A soft umbrella valve, 5.2 mm across at its rim, needs a seat that lets air in from outside and shuts the valve into its room. The seat's plane is the datum: there a 5.7 mm room ends and a 6.4 mm bore begins, which runs 3.3 mm outward through a plastic boss, with free space up to 6 mm from the datum. The piece must stay put through repeated boiling, it can be touched by vaccine, the valve presses on it only lightly, and the air's way must not choke at a few kPa; 100,000 a year.

The valve seals only on a smooth, flat face, so the inner end is a plain disc with a 1.6 mm hole in the middle, well inside the 5.2 mm rim. The mould parts at the outer end, which keeps the parting line off both seat and press fit.

Acetal bears boiling and is stiff enough for a press fit. The outside is 6.49 mm for the 6.4 mm bore, a press of 0.09 mm, with a small lead at the inner edge. The cap goes in until it meets the step between bore and room, so the seat's position does not depend on the force used.

From outside it is cored to 3.8 mm, which leaves an even wall of about 1.3 mm at side and end. The small hole is then only 1.3 mm long and resists the air little. At 4.5 mm long, the cap stands 1.2 mm out of the boss.

The part in FreeCAD (millimetres):

```python
"""Vent cap. The umbrella's seat, with the air's way in"""

import FreeCAD as App
import Part
from FreeCAD import Vector

VENT_D = 6.4
CAP_L = 4.5
CAP_WALL = 1.3
CAP_HOLE = 1.6
CAP_PRESS = 0.09

r, hollow = (VENT_D + CAP_PRESS) / 2, VENT_D / 2 - CAP_WALL
points = [(CAP_HOLE / 2, 0), (r - 0.15, 0), (r, -0.4), (r, -CAP_L), (hollow + 0.05, -CAP_L), (hollow, -CAP_WALL),
          (CAP_HOLE / 2, -CAP_WALL)]
profile = Part.makePolygon([Vector(x, 0, z) for x, z in points + points[:1]])
cap = Part.Face(profile).revolve(Vector(0, 0, 0), Vector(0, 0, 1), 360)

result = cap
Part.show(result)
```
